This panel closes the rear of a folding 18.5 inch screen, 3,000 a year. Datum: hinge axis, screen upright; x from the middle, y backward, z up.

- Front housing, a shallow tray: inside x ±215.7, z -3.8 to 354.8; walls end at y 13.5, and nothing may stand behind them.
- Display module: x ±215.2, z 89.4 to 344, rear face y 5.6.
- Housing screws, M3 at y 2.5, to be threaded here: x ±150 in the top wall, ±110 in the bottom.
- Side screws at y 2.5, z 20 and 70, pass through into hinge leaves.
- Hinge leaves lie against the inside at y 12.3: M3 at x ±172.5 and ±190.5, z 9. Each hinge brings 4 N m.
- Hinge pins need x 135 to 163 free on both sides, up to z 2.
- The display controller's four posts need plain sheet at x 5 and 125, z 17 and 67.
- Handle screw heads at the top, x ±61.5, reach y 5.

The display is almost as wide as the housing, so a full-depth rim would hit it. I make a shallow pan in 1.2 mm steel with a rim 6.5 deep. The rim ends at y 7, 1.4 behind the display and 2 behind the handle's screw heads. The pan is 0.3 smaller than the housing on each side, for coat and bending, and its back is flush with the walls.

The screws sit further forward than the rim, so 14 mm tabs reach out to them, all above or below the display. Top and bottom tabs have M3 threads in formed collars, because 1.2 mm alone holds too few turns. The side tabs have clearance holes, so those screws clamp housing, tab and hinge leaf together.

Four countersunk holes take the hinge screws flush. Notches at the lower edge free the pins, and the right rim has four narrow reliefs. Punching and bending suit the quantity; powder coat finishes it.

The part in CadQuery (millimetres):

```python
"""Lid back."""

import cadquery as cq

T = 1.2
BEND = 1
EDGE = T + BEND
FIT = 0.3  # room for coat and bending where one sheet lies inside another
THREAD = 3
COLLAR = 1.2  # height of the tapped collars
CLEAR, FLAT_HEAD = 3.4, 5
FACE, BACK, LID_LOW, LID_TOP, RIM = -7.5, 13.5, -5, 356, 6.5
PANEL = (430.4, 254.6, 10.9)
PANEL_FIT = 0.5  # the module may be 0.5 off its size; shims under its screws are picked to suit
LID_X = PANEL[0] / 2 + PANEL_FIT + T
EDGE_Y = 2.5
RIM_NOTCHES = (103, 148, 297, 342)
NOTCH_W = 2.5
HINGE_X = 160
PIN_L = 24
LID_LEAF_HOLES = (172.5, 190.5)
UP = (0, 0, 1)
DOWN = (0, 0, -1)
REAR = (0, 1, 0)
SIDES = (1, -1)


def seat(x, y, z, out):
    """A place on a face; its z axis points out of the face."""
    return cq.Plane((x, y, z), (0, 1, 0) if out[0] else (1, 0, 0), out)


def sunk(places, depth):
    return [cq.Plane(p.origin - p.zDir * depth, p.xDir, p.zDir) for p in places]


LID_SCREWS = [p for s in SIDES for p in (seat(s * 150, EDGE_Y, LID_TOP, UP), seat(s * 110, EDGE_Y, LID_LOW, DOWN))]
SIDE_SCREWS = [seat(s * LID_X, EDGE_Y, z, (s, 0, 0)) for s in SIDES for z in (20, 70)]  # through bezel and back into the lid leaf
HINGE_SCREWS = [(s * x, 0) for s in SIDES for x in LID_LEAF_HOLES]


def block(xs, ys, zs):
    return cq.Workplane("XY", origin=(min(xs), min(ys), min(zs))).box(
        abs(xs[1] - xs[0]), abs(ys[1] - ys[0]), abs(zs[1] - zs[0]), centered=False
    )


def rounded(axis, radius, xs, ys, zs):
    """A block with its two rear edges along the axis rounded."""
    return block(xs, ys, zs).edges(f"|{axis} and >Y").fillet(radius)


def lid_shell(half, low, high, web, tips):
    xs, zs = (EDGE - half, half - EDGE), (low + EDGE, high - EDGE)
    sides = rounded("Z", EDGE, (-half, half), (tips, web), zs).cut(
        rounded("Z", BEND, (T - half, half - T), (tips, web - T), zs)
    )
    ends = rounded("X", EDGE, xs, (tips, web), (low, high)).cut(
        rounded("X", BEND, xs, (tips, web - T), (low + T, high - T))
    )
    return sides.union(ends)


inset = T + FIT
back = lid_shell(LID_X - inset, LID_LOW + inset, LID_TOP - inset, BACK, BACK - RIM)

for p in sunk(LID_SCREWS + SIDE_SCREWS, inset):  # tabs on the rim
    back = back.union(cq.Workplane(p).rect(14, 14).extrude(-T))

for s in SIDES:
    back = back.cut(block((s * (HINGE_X - PIN_L - 1), s * (HINGE_X + 3)), (FACE, BACK), (LID_LOW, 2)))

for z in RIM_NOTCHES:  # reliefs in the right rim
    back = back.cut(
        block((LID_X - inset - EDGE - 0.5, LID_X), (FACE, BACK), (z - NOTCH_W / 2, z + NOTCH_W / 2))
    )

for p in sunk(LID_SCREWS, inset):
    back = back.union(cq.Workplane(p).circle((THREAD + T) / 2).extrude(-(T + COLLAR)))
    back = back.cut(cq.Workplane(p).circle(THREAD / 2).extrude(-(T + COLLAR)))

for p in sunk(SIDE_SCREWS, inset):
    back = back.cut(cq.Workplane(p).circle(CLEAR / 2).extrude(-T))

back = (
    back.copyWorkplane(cq.Workplane(seat(0, BACK, 9, REAR)))
    .pushPoints(HINGE_SCREWS)
    .cskHole(CLEAR, FLAT_HEAD, 90)
)

result = back
```
